- Holds the fixed axle of a hub motor under a plate in an indoor delivery robot; 600 a year.
- Datum: axle centre, at the middle of the clamped length. The axle is 15 mm in diameter with two level flats 12 mm apart.
- The plate's underside is 45 mm above the axle. It has countersunk holes for four M5 screws: 16 mm apart along the axle, 22 mm across.
- A flat steel cap closes the seat from below with four M4 screws, 14 mm apart along the axle and 24 mm across. It must pinch the flats before it meets the carrier.
- Room: outboard 14 mm along the axle, where its 19 mm shoulder starts; inboard 16 mm; 30 mm fore and aft.
- Loads: 8 N m about the axle; 165 N up at the tyre, 40 mm outboard, three times that on sills.
- The motor must come out downward, with its cable attached.

A motor that comes out downward with its cable on needs an open slot, not a bore. I mill a 28 × 38 mm block of 6061 with a slot 15.1 mm wide underneath. Its flat roof, 6 mm above the axle's centre, bears on the upper flat and takes the torque together with the cap. The legs end 5.7 mm below the centre while the lower flat lies at 6, so the cap has 0.3 mm to pinch.

A sill load of 495 N, 26 mm outside the block's outboard edge, tries to pry it off the plate. The two inboard screws resist at 22 mm: 495 × 26 / 22 = 585 N, or about 290 N per M5.

Outline, slot and cap holes are cut in one set-up, so slot and threads stay in line. A second takes off the grip and taps the top. All eight holes are blind, with 14 mm of thread.

The part in CadQuery (millimetres):

```python
"""Wheel carrier. The origin is on the motor's axle, which lies along x in the slot underneath."""

import math
import cadquery as cq

SMA = 6.35  # thread of SMA connectors, 1/4-36; not used in this part
PITCH = {3: 0.5, 4: 0.7, 5: 0.8, 6: 1, SMA: 0.7, 12: 1, 16: 1.5, 20: 1, 22: 1.5}
THREAD_DEPTH = 14
DRILL_DEPTH = 17
BRIDGE_Z = 100
TYRE_D = 110
AXLE_Z = TYRE_D / 2
ROCKER_Z = BRIDGE_Z
AXLE_AF = 12
CLAMP_GAP = 0.3
AXLE_SLOT = 15.1
CARRIER = (28, 38)
CARRIER_CORNER = 2
CARRIER_SCREWS = (16, 22)
CLAMP_SCREWS = (14, 24)


def grid(w, h, x=0, y=0):
    """The four corners of a hole pattern about (x, y)."""
    return [(x + i * w / 2, y + j * h / 2) for j in (-1, 1) for i in (1, -1)]


CLAMP_HOLES = grid(*CLAMP_SCREWS)


def turned(points):
    """A (radius, height) outline, to be revolved about z."""
    return cq.Workplane("XZ").polyline(points).close()


def tapped_end(size):
    """A blind tapped hole from z = 0 upward, with its lead-in and the drill's point."""
    r, core = size / 2, (size - PITCH[size]) / 2
    point = core / math.tan(math.radians(59))
    return [(0, DRILL_DEPTH + point), (core, DRILL_DEPTH), (core, THREAD_DEPTH), (r, THREAD_DEPTH), (r, 0.2), (r + 0.2, 0)]


def blind_tap(size):
    return lathed(tapped_end(size) + [(0, 0)])


NOSE_Z, CARRIER_TOP = CLAMP_GAP - AXLE_AF / 2, ROCKER_Z - AXLE_Z


def lathed(points):
    return turned(points).revolve(360, (0, 0, 0), (0, 1, 0))


carrier = (
    cq.Workplane("XY", origin=(0, 0, NOSE_Z))
    .box(*CARRIER, CARRIER_TOP - NOSE_Z, centered=(True, True, False))
    .edges("|Z")
    .fillet(CARRIER_CORNER)
    .cut(cq.Workplane("XY").box(CARRIER[0], AXLE_SLOT, AXLE_AF))
)
for x, y in CLAMP_HOLES:
    carrier = carrier.cut(blind_tap(4).translate((x, y, NOSE_Z)))
for x, y in grid(*CARRIER_SCREWS):
    carrier = carrier.cut(blind_tap(5).rotate((0, 0, 0), (1, 0, 0), 180).translate((x, y, CARRIER_TOP)))

result = carrier
```
